This piece spaces the two brass plates of a clock movement at their lower corners and ties the movement to the case. Two per clock, 600 a year.

The plates are 2.5 mm thick with their inner faces 27 mm apart, and each has a 4 mm hole for this piece. The holes' axis lies 4.4 mm above the top of the case's base, on which the plates' lower edges stand. An M3 screw comes up through the base midway between the plates and reaches 7 mm above its top. Tightened to 0.15 N m, it pulls with about 250 N, to draw the plates down.

The back plate must come off for cleaning; the front one need not. The movement is seen through glass.

The shoulders set the 27 mm gap, so I turn the piece from brass bar in one length. The front spigot is 4.05 mm and presses into its hole for good. The rear one is 3.95 mm and slides. It carries a 1.08 mm cross hole right behind the plate for a taper pin, so the plate lifts off once the pin is out.

The body is 6.8 mm thick, which leaves 1 mm to the base, so the screw pulls the plates down and not the body. An M3 thread runs right across the middle, and the screw engages 6 mm of it. With free ends, 250 N over 27 mm bends it by 1,690 N mm. The section beside the hole has a modulus of about 11 mm³, so the stress is about 150 MPa, which free-cutting brass bar bears.

The ends flare to 8.4 mm for a broader shoulder on the plates, and still clear the base by 0.2 mm. A bead at each flare is for looks.

The model, in CadQuery:

```python
"""Lower pillar. The origin is on its axis at the front plate's inner face; z runs to the back plate, and y is up in the clock."""

import cadquery as cq


def tight(d):
    """A shaft that is pressed into a reamed hole d."""
    return d + TIGHT.get(d, 0)


RUN = 0.05
TIGHT = {1.2: 0.02, 1.6: 0.02, 2: 0.025, 2.4: 0.02, 4: 0.05}  # on a pressed shaft, by its hole
PLATE_T = 2.5
GAP = 27
PILLAR_D = 6.8
FLARE_D = 8.4
SPIGOT = 4
CROSS_HOLE = 1.08


def bead(d, z):
    return cq.Solid.makeTorus(d / 2 - 0.15, 0.45, cq.Vector(0, 0, z))


def make_pillar():
    top = GAP + PLATE_T + 2.8
    pillar = (
        cq.Workplane("XZ")
        .polyline([
            (0, -PLATE_T),
            (tight(SPIGOT) / 2, -PLATE_T),
            (tight(SPIGOT) / 2, 0),
            (FLARE_D / 2, 0),
            (PILLAR_D / 2, 4.3),
            (PILLAR_D / 2, GAP - 4.3),
            (FLARE_D / 2, GAP),
            ((SPIGOT - RUN) / 2, GAP),
            ((SPIGOT - RUN) / 2, top),
            (0, top),
        ])
        .close()
        .revolve(360, (0, 0, 0), (0, 1, 0))
        .edges(">Z")
        .fillet(1.5)
    )
    for z, way in ((0, 1), (GAP, -1)):
        pillar = pillar.union(bead(PILLAR_D, z + way * 5))
    cross_hole = (
        cq.Workplane("YZ", origin=(0, 0, GAP + PLATE_T + CROSS_HOLE / 2))
        .circle(CROSS_HOLE / 2)
        .extrude(SPIGOT, both=True)
    )
    return pillar.cut(cross_hole)


result = make_pillar().cut(
    cq.Workplane("XZ", origin=(0, 0, GAP / 2))
    .circle(3 / 2)
    .extrude(PILLAR_D, both=True)
)
```
